This upright wall ties a stacker's mast to its chassis. Sizes in mm: y from the truck's middle, z from the floor.

- Mast: eight M20 bolts at y ±130 and ±250, z 108 and 530. It tips forward with up to 14 kN·m. Both sides are weldments, up to 2 mm out of place.
- Side plates: inner faces at y ±450.
- Floor: butts on the back from z 65 to 85, out to y ±380. Mast seat: butts on the front from z 40 to 60, between the cheeks.
- Cheeks: y 355 to 380 each side, butting on the front from z 40 to 545. Outboard of them a mudguard arches over the wheel; at the wall's front face it reaches up to z 238.
- Deck: its bend starts at z 753; M6 screws at y ±150 and ±400, z 722.
- Cable sleeves for 24 mm holes: (±200, 640), (-250, 640), (165, 175).
- Hose fitting, 26 over corners: (0, 108).
- Stop buttons: (±400, 640), contact blocks 30 x 40, M6 screws 38 above and below.

Indoors; 150 a year.

The mast's moment is the main load. Over bolt rows 422 mm apart, 14 kN·m pulls each upper bolt with 8.3 kN. The wall spans between the cheeks there; counting only a 300 mm high strip, 20 mm of S355 bends to about 160 MPa at the bolt holes.

The outline is laser-cut, and the holes are drilled in a jig, so their pattern is the same on every truck. The bolt holes are 24 mm for M20, which takes up the 2 mm that two weldments can be out.

Below z 241 the plate is only 760 mm wide, so that it ends at the cheeks and passes over the mudguards with 3 mm to spare. Above that it widens to 900 mm and meets the side plates for welding. It stops at z 745, under the deck's bend.

The stop buttons get 56 mm holes, because a 30 x 40 block measures 50 mm across its corners. The hose has a 32 mm hole.

CAD program (build123d, mm):

```python
"""Mast wall, drawn flat: X is the truck's y, Y is the height above the floor, and the mast is bolted to the face at Z = 20."""

import math
from functools import cache
from build123d import *

BOTH = (-1, 1)


def pairs(*spots):
    """Each spot and its mirror image across the X axis; here, above and below a stop button."""
    return [(x, side * y) for x, y in spots for side in BOTH]


def twins(*spots):
    """Each spot of an upright plate and its mirror image to the left."""
    return [(side * u, v) for u, v in spots for side in BOTH]


INNER_Y = 450
WALL_T = 20
WALL_TOP = 745
SEAT_Z = 40
CHEEK_Y, CHEEK_T = 355, 25  # 10 clear of the mast on each side, for the fillet welds and their pull
CHEEK_OUT = CHEEK_Y + CHEEK_T
GUARD_R = 141
WAY_D, HOSE_WAY_D = 24, 32
LEAD_WAY = (200, 640)  # a carriage cable leaves here on each side
WALL_WAYS = [(-250, 640), *twins(LEAD_WAY), (165, 175)]  # mast cables, carriage cables, height encoder
WALL_STOPS, WALL_STOP_D, STOP_PLATE_SCREWS = twins((400, 640)), 56, pairs((0, 38))  # stop buttons that face the forks
WHEEL_R = 125
SEAT_BAR_Z = (108, 530)
MAST_BOLTS = (-250, -130, 130, 250)
WALL_BOLTS, MAST_BOLT_HOLE = [(y, z) for y in MAST_BOLTS for z in SEAT_BAR_Z], 24  # coarse holes, between two weldments
PORT_Z = SEAT_BAR_Z[0]
DECK_SCREWS = twins((150, 722), (400, 722))


def outline(*corners):
    """A face through corners (x, y), or (x, y, r): rounded with radius r, or chamfered where r is negative."""
    points, runs = [Vector(c[0], c[1]) for c in corners], []
    for k, (corner, p) in enumerate(zip(corners, points)):
        r = corner[2] if len(corner) > 2 else 0
        a, b = (points[k - 1] - p).normalized(), (points[(k + 1) % len(points)] - p).normalized()
        half = math.radians(a.get_angle(b)) / 2
        leg = r / math.tan(half) if r > 0 else -r
        runs.append((p + a * leg, p + (a + b).normalized() * (r / math.sin(half) - r) if r > 0 else None, p + b * leg))
    edges = []
    for (start, middle, end), following in zip(runs, runs[1:] + runs[:1]):
        if start != end:
            edges.append(Edge.make_line(start, end) if middle is None else Edge.make_three_point_arc(start, middle, end))
        if end != following[0]:
            edges.append(Edge.make_line(end, following[0]))
    face = Face(Wire(edges))
    return face if face.normal_at().Z > 0 else -face


def about_y(*half):
    """An outline that is the same on both sides of the Y axis."""
    return outline(*half, *[(-c[0], *c[1:]) for c in reversed(half)])


def section(*corners):
    """The half section of a round piece, through corners (diameter, z) or (diameter, z, edge)."""
    return Plane.XZ * outline(*[(c[0] / 2, *c[1:]) for c in corners])


def shifted(spots, by):
    return [(x + by[0], y + by[1]) for x, y in spots]


@cache
def blind_hole(d, depth, core=None, core_depth=0):
    """The room of a drilled hole below z = 0; a tapped one has its core drilled deeper."""
    last, end = (core, core_depth) if core else (d, depth)
    steps = [(d, 0), (d, -depth)] + ([(core, -depth), (core, -core_depth)] if core else [])
    return Solid.revolve(section((0, 0), *steps, (0, -end - 0.3 * last)), 360, Axis.Z)


def drill(d, places, depth=None):
    with Locations(*places):
        if depth:
            add(blind_hole(d, depth), mode=Mode.SUBTRACT)
        else:
            Hole(d / 2)


arch = WHEEL_R + GUARD_R - 25
with BuildPart() as wall:
    extrude(about_y((CHEEK_OUT, SEAT_Z), (CHEEK_OUT, arch), (INNER_Y, arch), (INNER_Y, WALL_TOP)), amount=WALL_T)
    drill(MAST_BOLT_HOLE, WALL_BOLTS)
    drill(WAY_D, WALL_WAYS)
    drill(HOSE_WAY_D, [(0, PORT_Z)])
    drill(6, DECK_SCREWS)
    drill(WALL_STOP_D, WALL_STOPS)
    drill(6, [spot for stop in WALL_STOPS for spot in shifted(STOP_PLATE_SCREWS, stop)])

result = wall.part
```
